Needed: the rod of a balancing cylinder on a robot arm, 600 a year.

Positions are along the cylinder, from its rear pivot. The rod joins the piston to an eye at the arm; both have M24 x 2 threads, 26 mm deep, in flat faces. As the arm swings, the eye's face moves between 573 and 895.5 mm. The piston's face must meanwhile stay between 158 and 484, or it strikes an end. On its way out the rod passes a guide band, a polyurethane seal and a wiper, all for 32 mm; the gland that holds them is slid on from the eye's end.

The rod is only ever pulled, with up to 44 kN at the end of a fast stroke. Both ends of the cylinder swivel freely. Grit and hose water settle on the part that stands outside.

The two travels fix the length between the shoulders. With the eye fully in, it may be 573 - 158 = 415 at most; fully out, it must be at least 895.5 - 484 = 411.5. I take 413.

The rod is turned from 42CrMo4 and hard-chromed at 32 mm, so that grit doesn't score the surface the seal runs on. Each end steps down to an M24 x 2 stub, 25 long, whose shoulder seats on piston or eye. Behind each shoulder a relief 4 mm long and 21 across lets the thread run out. It is the weakest section: 44,000 / 346 mm2 = 127 MPa, low for this steel, which suits a pull that comes with every stroke. As the rod is never pushed, buckling doesn't count.

At the eye's end the 32 tapers to 30 over the last 2 mm, so that seal and wiper slide on without being cut.

The part in build123d (millimetres):

```python
"""Piston rod. z = 0 is the shoulder that seats on the piston, not the cylinder's rear pivot; z runs toward the eye."""

import math
from build123d import *

LEAD_IN = 1
ROD_D = 32
ROD_LEAD_IN = (1, 2)
ROD_THREAD = (24, 2, 25)
ROD_LONG = 413


def broken(profile):
    """The corners of a profile; one given as (r, z, c) is chamfered by c."""
    points = []
    for k, p in enumerate(profile):
        for other in (profile[k - 1], profile[(k + 1) % len(profile)]) if len(p) > 2 else (None,):
            share = p[2] / math.dist(p[:2], other[:2]) if other else 0
            points.append((p[0] + share * (other[0] - p[0]), p[1] + share * (other[1] - p[1])) if other else p)
    return points


def sketch(points, plane=Plane.XY, radius=0):
    """A polygon on a plane, its corners rounded if asked."""
    face = Face(Wire.make_polygon(points))
    return plane * (face.fillet_2d(radius, face.vertices()) if radius else face)


def spin(profile, plane=Plane.XY, mode=Mode.ADD, cast=False):
    """Revolves (radius, height) points about a plane's z. A third number is a chamfer, or on a casting a radius."""
    section = sketch([p[:2] for p in profile] if cast else broken(profile))
    for r, z, radius in [p for p in profile if cast and len(p) > 2]:
        section = section.fillet_2d(radius, [section.vertices().sort_by_distance((r, z, 0))[0]])
    revolve(Plane(plane.origin, plane.x_dir, -plane.y_dir) * section, Axis(plane.origin, plane.z_dir), mode=mode)


STUB_R = ROD_THREAD[0] / 2
RELIEF = 4  # at a thread's end


def stub(z, way):
    """A thread for an eye or the piston, from a shoulder at z."""
    return [(STUB_R - 1.5, z), (STUB_R - 1.5, z + way * RELIEF), (STUB_R, z + way * RELIEF), (STUB_R, z + way * ROD_THREAD[2], 1.5)][::way]


ROD_OUTSIDE = [*stub(0, -1), (ROD_D / 2, 0, LEAD_IN), (ROD_D / 2, ROD_LONG - ROD_LEAD_IN[1]), (ROD_D / 2 - ROD_LEAD_IN[0], ROD_LONG), *stub(ROD_LONG, 1)]

with BuildPart() as part:
    spin([(0, ROD_OUTSIDE[0][1]), *ROD_OUTSIDE, (0, ROD_OUTSIDE[-1][1])])

result = part.part
```
